Two thin plates form the top and bottom of a drone's hub. Between the arms they need spacers, so that they neither drum nor give way when someone leans on them.

What the spacer must do:
- Hold the plates' inner faces 64 mm apart.
- Take an M4 screw at each end, on its axis. The screws pass 4.5 mm holes and reach 7 mm into the spacer.
- Withstand a screw preload of up to 2.5 kN. The arms' loads take another path.
- Stay clear of a wall 11 mm from its axis.
- Work outdoors at -20 to 60 °C.

An aircraft takes twelve, so 1,200 are needed a year.

Screw preload is the real load here, and it acts on the small ring around the plate's 4.5 mm hole. An 8 mm bar with 0.3 mm chamfers leaves 27 mm² there, so 2.5 kN gives 92 MPa, well under the 276 MPa yield of 6061-T6. A 6 mm bar would leave only 7 mm² and crush.

The piece is turned from bar and tapped from both ends. Each thread is 10 mm deep, 3 mm more than the screw needs, so that the screw clamps the plate before it runs out of thread. The middle stays solid: the whole piece weighs under 9 g, and drilling it through would be work for little gain.

The part in FreeCAD (millimetres):

```python
"""Hub standoff."""

import FreeCAD as App
import Part
from FreeCAD import Vector

PITCH = {3: 0.5, 4: 0.7, 5: 0.8, 6: 1, 8: 1.25}
HUB_GAP = 64
STANDOFF_D, STANDOFF_THREAD = 8, 10
Z = Vector(0, 0, 1)


def rod(at, way, d, length):
    """A cylinder that starts at a point and runs along a direction."""
    return Part.makeCylinder(d / 2, length, at, way)


def drill(shape, at, way, d, depth):
    return shape.cut(rod(at, way, d, depth))


def tap_drill_depth(m, depth):
    return depth + 4 * PITCH[m]


def tap(shape, at, way, m, depth):
    """A blind thread, with its pilot hole beyond."""
    shape = drill(shape, at, way, m, depth)
    return drill(shape, at, way, m - PITCH[m], tap_drill_depth(m, depth))


part = Part.makeCylinder(STANDOFF_D / 2, HUB_GAP)
part = part.makeChamfer(0.3, [e for e in part.Edges if isinstance(e.Curve, Part.Circle)])
part = tap(part, Vector(0, 0, 0), Z, 4, STANDOFF_THREAD)
part = tap(part, Vector(0, 0, HUB_GAP), Vector(0, 0, -1), 4, STANDOFF_THREAD)

result = part
Part.show(result)
```
